The flat main piece of a mower's touch bumper ties two sprung sliders together and shields the front wheels, whose axle bolts end 420 mm from the middle. Datum is the midpoint between the sliders' pivot posts. These are 9 mm thick, stand 144 mm to each side, and pass up through the piece. Either slider can move back 20 mm alone, so the piece must swivel on its posts without jamming. A front strip and a rear strip are welded under its edges.

It must take 250 N rearward at any point, also at a tip with the sliders at their stops. It works outdoors and should be light, so that a gentle touch moves it. 200 a year.

Pushes lie in the plane of the piece, so flat sheet on edge is stiff where it counts. I use 3 mm aluminium 5052, which is light, folds well and can be welded.

The outline is 868 mm wide over its rounded tips, so it covers the wheels with 14 mm to spare a side. The front is a shallow bow of 1,071 mm radius. 250 N at a tip makes 250 x 290 = 72.5 N m at the pivot. In the notch of the rear edge, where the sheet is only 81 mm deep, 52 N m remain: 52,000 / 3,280 = 16 MPa.

One post gets a round 9.4 mm hole and the other a slot 4 mm longer across the mower. When one side moves back 20 mm, the distance between the posts grows by 0.7 mm, and the slot takes it.

Out of plane the sheet is limp, so each wing has a lip folded down at the rear, 200 mm long, making 30 mm of height. Cutting and two folds finish the piece.

The part in CadQuery (millimetres):

```python
"""Bumper top, drawn where it sits on the mower: x runs rearward and z up.
The midpoint between the posts is at x = -1056, y = 0, and the sheet's underside at z = 204."""

import math
import cadquery as cq

SIDES = (-1, 1)  # left, right


def rounded(sketch, *corners):
    """A closed outline on a workplane, from corners (x, y) or (x, y, radius)."""
    runs = []
    for before, corner, after in zip(corners[-1:] + corners[:-1], corners, corners[1:] + corners[:1]):
        p, r = cq.Vector(*corner[:2]), corner[2] if len(corner) > 2 else 0
        if not r:
            runs.append([p])
            continue
        a, b = ((cq.Vector(*other[:2]) - p).normalized() for other in (before, after))
        half = math.acos(a.dot(b)) / 2
        middle = p + (a + b).normalized() * (r / math.sin(half) - r)
        runs.append([p + a * (r / math.tan(half)), middle, p + b * (r / math.tan(half))])
    sketch = sketch.moveTo(runs[0][-1].x, runs[0][-1].y)
    for run in runs[1:] + runs[:1]:
        sketch = sketch.lineTo(run[0].x, run[0].y)
        if len(run) == 3:
            sketch = sketch.threePointArc((run[1].x, run[1].y), (run[2].x, run[2].y))
    return sketch.close()


def both_sides(*half):
    """Corners for y >= 0, and their mirror images."""
    return (*half, *((c[0], -c[1], *c[2:]) for c in reversed(half) if c[1]))


BUMPER_TOP = 207
BUMPER_T = 3
BUMPER_H = 30
BUMPER_REAR = -996
BUMPER_TIP, BUMPER_APEX, BUMPER_R, BUMPER_SCREW = (-1031, 438), -1213, 1068, (-1056, 144)
NOTCH = ((BUMPER_REAR - 2 * BUMPER_T, 112, 10), (-1042, 62, 25))

t, (tip_x, tip_y), root = BUMPER_T, BUMPER_TIP, BUMPER_REAR - 2 * BUMPER_T
low, near, far = BUMPER_TOP - BUMPER_H, 205, 405
x, y = BUMPER_SCREW

edge = rounded(
    cq.Workplane("XY", origin=(0, 0, BUMPER_TOP - t)),
    (BUMPER_APEX, 0, BUMPER_R + t),
    *both_sides((tip_x, tip_y, 8 + t), (root, 424), *NOTCH),
)
result = (
    edge
    .moveTo(x, -y).circle(9.4 / 2)
    .moveTo(x, y).slot2D(4 + 9.4, 9.4, 90)
    .extrude(t)
)

# The lips bend down from the rear edge, about a line 2 t below the top
bend_z = BUMPER_TOP - 2 * t
k = math.sqrt(0.5)
for s in SIDES:
    lip = (
        cq.Workplane("XZ", origin=(0, s * (near + far) / 2, 0))
        .moveTo(root, BUMPER_TOP)
        .threePointArc((root + 2 * t * k, bend_z + 2 * t * k), (BUMPER_REAR, bend_z))
        .lineTo(BUMPER_REAR, low)
        .lineTo(BUMPER_REAR - t, low)
        .lineTo(BUMPER_REAR - t, bend_z)
        .threePointArc((root + t * k, bend_z + t * k), (root, BUMPER_TOP - t))
        .close()
        .extrude((far - near) / 2, both=True)
    )
    result = result.union(lip)
```
